Three optical housings stand side by side on an implement frame, each on two cross members; this is the front one. It spans 1,580 mm between side rails 100 mm high, and its top must be level with theirs. From its middle, M10 screws come up from below, with 20 mm washers, at x = ±70, ±430 and ±570, and 10 mm guide pins come down at 0 and ±500. Behind it each housing has a round window mount that must be taken out downward; its front edge comes to 30 mm behind the rail's centre line. The rail's share of the housings is 2.2 kN in a 3 g jolt. It works outdoors, and we build 20 a year.

The window mounts limit the width. A 100 mm square section would lie 20 mm under them, so I take a box of 60 x 100 x 4 in S355, upright, which ends just where they begin. That leaves no gap, so a mount has to be eased rearward a little as it comes down. The rail's height keeps all the seats level.

Strength isn't the issue. With all 2.2 kN at midspan the moment is 2.2 x 1.58 / 4 = 0.87 kN·m, and on the 23 cm³ or so left at the holes that is 38 MPa.

The ends are sawn square and welded between the rails. Drilling waits until the frame is welded, through a jig, so that the seats line up with the other cross member. The top wall gets 12 mm holes for bolts and pins alike, as these pins only guide. Below each bolt a 24 mm hole lets screw and washer through.

The part in build123d (millimetres):

```python
"""Module rail, drawn along Z about its middle, with Y up; the brief's x is z here."""

from build123d import *

Y = Vector(0, 1, 0)
Z = Vector(0, 0, 1)
SIDES = (1, -1)
BEAM = 100
WALL = 4
FRAME_HALF = 890
MODULE_RAIL_W = 60
BOLT_HOLE = 12
ACCESS_HOLE = 24
FRONT_PILOT_HOLE = BOLT_HOLE  # the rear pilot locates and the front one only guides; all seats are drilled in the welded frame, through one jig a housing
MAST_DRAIN = 8  # not cut in this rail, as drain_x is None
MODULE_PITCH = 500
MODULE_XS = (-MODULE_PITCH, 0, MODULE_PITCH)
MODULE_BOLT_X = 70


def aim(point, way=Z, x_dir=None):
    return Location(Plane(Vector(point), x_dir=x_dir, z_dir=way))


def outline(points, plane=Plane.XY):
    return Face(Wire.make_polygon([plane.from_local_coords(tuple(p)) for p in points]))


def sink(points, way, profile):
    """Cuts a round hole of (radius, depth) steps at each point."""
    cutter = Solid.revolve(outline([(0, 0), *profile, (0, profile[-1][1])] if profile[-1][0] else [(0, 0), *profile], Plane.XZ), 360, Axis.Z)
    with Locations(*[aim(p, way) for p in points]):
        add(cutter, mode=Mode.SUBTRACT)


def holes(points, way, d, depth):
    sink(points, way, [(d / 2, 0), (d / 2, depth)])


def box_section(w, h, wall, length, start=0, end=0):
    """Cold-formed box section along Z about its middle; start and end are the mitres toward +X."""
    with BuildPart() as tube:
        with BuildSketch():
            RectangleRounded(w, h, 2 * wall)
            RectangleRounded(w - 2 * wall, h - 2 * wall, wall, mode=Mode.SUBTRACT)
        extrude(amount=length / 2 + w, both=True)
        split(bisect_by=Plane((0, 0, -length / 2), z_dir=Z.rotate(Axis.Y, -start)))
        split(bisect_by=Plane((0, 0, length / 2), z_dir=-Z.rotate(Axis.Y, -end)))
    return tube.part


MODULE_BOLTS = [x + s * MODULE_BOLT_X for x in MODULE_XS for s in SIDES]
CROSS_LENGTH = 2 * (FRAME_HALF - BEAM)
width = MODULE_RAIL_W
length = CROSS_LENGTH
mitre = 0
bolts = MODULE_BOLTS
pilots = MODULE_XS
pilot_hole = FRONT_PILOT_HOLE
drain_x = None

with BuildPart() as beam:
    add(box_section(width, BEAM, WALL, length, -mitre, mitre))
    holes([(0, BEAM / 2, x) for x in bolts], -Y, BOLT_HOLE, WALL)
    holes([(0, BEAM / 2, x) for x in pilots], -Y, pilot_hole, WALL)
    holes([(0, -BEAM / 2, x) for x in bolts], Y, ACCESS_HOLE, WALL)
    if drain_x:
        holes([(0, BEAM / 2, s * drain_x) for s in SIDES], -Y, MAST_DRAIN, WALL)

result = beam.part
```
